Each of the four motor pods of a 63 g quadcopter stands on one of these, and a hard landing can put 12 N on a single one. The pod's end is a 6.8 mm wide face, 1.4 mm above the floor, with a 2.8 mm hole through a 0.9 mm thick wall; on one side a 1.9 mm wide slot for wires cuts this wall from 2 mm off the centre outward. Above the wall is a 5.6 mm wide pocket, and the motor's underside closes it 3.5 mm above the floor. The craft lands on tables and paving, it must not slip or scratch, and fitting has to be a single push from below, 400,000 times a year.

Grip, a soft touchdown and a push fit all point to a rubbery material, so I mould it in TPE. No glue or screw is needed.

The pad is 6 mm across and 1.4 mm thick, with a 1 mm radius at its lower edge. Its shoulder bears on the pod round the hole: π/4 × (6² − 2.8²) = 22 mm², less 2 mm² at the slot, so 12 N gives 0.6 MPa.

The 2.8 mm stem fills the hole. Above the wall a 3.5 mm barb overhangs it by 0.35 mm all round, little enough for TPE to squeeze through. The barb tapers toward its tip as a lead-in. It ends 3.2 mm above the floor, 0.3 mm short of the motor, so the foot cannot push the motor out of its seat.

The part in OpenSCAD (millimetres):

```openscad
// Foot.

$fn = 96;

POD_Z = 1.4;
POD_FLOOR = 2.3;
// stem and barb
FOOT_R = 3;
FOOT_STEM = 2.8;
FOOT_BARB = 3.5;
MOTOR_Z = 3.5;

BASE_R = FOOT_R - 0.1;
FILLET = 1;
FILLET_STEPS = 24;

lean = atan((FOOT_R - BASE_R) / POD_Z);  // of the flange's side, from vertical
fillet_x = BASE_R - FILLET * tan(45 - lean / 2);

module outline() {
    polygon(concat(
        [[0, 0]],
        // rounded bottom edge, from the base up to the leaning side
        [for (i = [0 : FILLET_STEPS])
            let (a = -90 + (90 - lean) * i / FILLET_STEPS)
            [fillet_x + FILLET * cos(a), FILLET + FILLET * sin(a)]],
        [
            [FOOT_R, POD_Z],
            [FOOT_STEM / 2, POD_Z],
            [FOOT_STEM / 2, POD_FLOOR],
            [FOOT_BARB / 2, POD_FLOOR],
            [FOOT_BARB / 2, POD_FLOOR + 0.25],
            [1.1, MOTOR_Z - 0.3],
            [0, MOTOR_Z - 0.3]
        ]
    ));
}

module foot() {
    rotate_extrude() outline();
}

foot();
```
